This panel closes the front half of a router bed's right side, and carries on over the side of the control cabinet ahead of it.

Datum: x = 0 at the bed's outer face, y = 0 at its front end (rearward positive), z from the floor.

- Flat steel to fix on at x = 0: a beam from z = 602 to 802, and a tie from 170 to 250. Both have M5 threads at y = 257.5, 807.5 and 1357.5, the beam at z = 626 and the tie at z = 201.
- The next panel starts at the middle leg, y = 1555.
- The cabinet's side is at x = 25. A 120 mm fan draws air through it at y = -70, z = 465. A hand control hangs there, its rear edge at y = -137.
- Four vacuum valves have their stems at y = 315, 455, 595 and 735, z = 460. Their handles reach out to x = 22.5 and 77 mm from the stem, and turn from upright to pointing forward. Operators use them daily.
- The gantry passes at x = 58, its foot no lower than z = 545. Above z = 634 its pinion and switches reach in to x = 9.5. The flags for its switches are fixed to the beam and reach down to z = 638.

Trolleys will bump into it. 300 a year.

A hat section in 2 mm DC01 answers both the bumps and the valves. Flanges lie on beam and tie, and slopes lead out to a crown at x = 40. The four bends stiffen a panel almost 1.7 m long. The crown stands 17 mm further out than the handles, so a trolley's long side meets sheet and not valves, and it still leaves 18 mm to the gantry. The upper flange ends at z = 636, just under the flags.

One window of 620 x 150 mm opens all four valves to the hand, with room for each handle to swing forward. It also lets in the corner of a trolley, which can then hit a handle.

The gantry's foot sweeps past at the window's top edge and can strike an arm that reaches for a valve. It passes outside the sheet, so no shape of window keeps it off the arm. A yellow warning sign of 300 x 100 mm therefore goes on the crown under the window, where 160 mm of flat sheet are free: valves are turned only with the gantry's drives off. It is printed film under a clear laminate, stuck on after powder coating. Trolleys will scrape it, and it is replaced once it is hard to read. It doesn't stop the gantry: whoever ignores it can still be struck.

Ahead of the bed the flanges and most of the slopes are cut away. Only the crown runs on, 13 mm off the cabinet's side, and stops 2 mm behind the hand control. Eight slots of 80 x 10 mm in it feed the fan.

Six screws hold the panel. Laser and brake make it without tooling, and powder coat finishes it.

The model, in CadQuery:

```python
"""Right cladding. x = 650 is the bed's outer face and y = -15 its front end; z counts from the floor."""

import cadquery as cq

SHEET = 2
BEND_R = 2
CLEAR = {3: 3.4, 4: 4.5, 5: 5.5, 6: 6.6, 8: 9, 12: 13.5}
BED_Y = 1540
BED_L = 3110
BED_X = 650
BED_FRONT = BED_Y - BED_L / 2
LEG = 120
TIE = 80
TIE_L = (BED_L - 3 * LEG) / 2
CLAD_X, CLAD_FRONT, CLAD_TOP, CLAD_BOTTOM, CLAD_SLOPE, CLAD_FLANGE = 690, -150, 612, 215, 22, 24
CLAD_SCREW_Z = (CLAD_BOTTOM - 14, CLAD_TOP + 14)
TIE_Y, TIE_SCREWS = (TIE_L + LEG) / 2, (-550, 0, 550)
VENT_Y, VENT_Z, VENT_L, VENT_W, VENT_PITCH, VENTS = -75, 465, 80, 10, 22, 8
MANIFOLD_Z = 330
VALVE_Y = (300, 440, 580, 720)
VALVE_STEM_Z = 60
VALVE_SOCKET = (56, 30)
VALVE_Z, VALVE_WINDOW = MANIFOLD_Z + TIE / 2 + VALVE_SOCKET[1], (620, 150)


def bent(points, y, length, t=SHEET, r=BEND_R):
    """A bent sheet running back from y. points (x, z) run along one face, the metal lies on their left; r is the inside radius."""
    line = [cq.Vector(*p) for p in points]
    ways = [(b - a).normalized() for a, b in zip(line, line[1:])]
    near, far, bends = [], [], []
    for p, a, b in zip(line, [ways[0], *ways], [*ways, ways[-1]]):
        q = p + cq.Vector(-a.y - b.y, a.x + b.x) * (t / (1 + a.dot(b)))
        near.append((p.x, p.y))
        far.append((q.x, q.y))
        turn = a.cross(b).z
        if abs(turn) > 1e-6:
            bends.append((near[-1], r + t * (turn > 0)))
            bends.append((far[-1], r + t * (turn < 0)))

    sheet = cq.Workplane("XZ", origin=(0, y, 0)).polyline(near + far[::-1]).close().extrude(-length)
    for (x, z), radius in bends:
        corner = cq.selectors.NearestToPointSelector((x, y + length / 2, z))
        sheet = sheet.edges("|Y").edges(corner).fillet(radius)
    return sheet


HAT = [(BED_X, CLAD_TOP + CLAD_FLANGE), (BED_X, CLAD_TOP), (CLAD_X - SHEET, CLAD_TOP - CLAD_SLOPE), (CLAD_X - SHEET, CLAD_BOTTOM + CLAD_SLOPE),
       (BED_X, CLAD_BOTTOM), (BED_X, CLAD_BOTTOM - CLAD_FLANGE)]


def cladding(front, tie):  # two lengths a side
    """From front to the middle of the next leg."""
    screws = (
        cq.Workplane("YZ", origin=(BED_X, 0, 0))
        .pushPoints([(tie + y, z) for y in TIE_SCREWS for z in CLAD_SCREW_Z])
        .circle(CLEAR[6] / 2)
        .extrude(SHEET)
    )
    return bent(HAT, front, tie + TIE_Y - 0.5 - front).cut(screws)


def front_cladding():
    """Ahead of the bed only the crown goes on, over the cabinet's side."""
    piece = cladding(CLAD_FRONT, BED_Y - TIE_Y)
    for (x0, z0), (x1, z1) in ((HAT[2], HAT[1]), (HAT[3], HAT[4])):
        slope = cq.Vector(x1 - x0, 0, z1 - z0)
        start = cq.Vector(x0, CLAD_FRONT, z0) + slope * 0.25
        piece = piece.cut(
            cq.Workplane(cq.Plane(start, xDir=(0, 1, 0), normal=slope))
            .rect(2 * (BED_FRONT + 1 - CLAD_FRONT), 60)
            .extrude(60)
        )
    vents = (
        cq.Workplane("YZ", origin=(CLAD_X, VENT_Y, VENT_Z))
        .rarray(1, VENT_PITCH, 1, VENTS)
        .slot2D(VENT_L, VENT_W)
        .extrude(-SHEET)
    )
    return piece.cut(vents)


# After powder coating, a warning sign of 300 x 100 is stuck on the crown under the window, centred on y = 510, z = 320.
window = (
    cq.Workplane("YZ", origin=(CLAD_X, (VALVE_Y[0] + VALVE_Y[-1]) / 2, VALVE_Z + VALVE_STEM_Z + 15))
    .rect(*VALVE_WINDOW)
    .extrude(-SHEET)
    .edges("|X")
    .fillet(20)
)

result = front_cladding().cut(window)
```
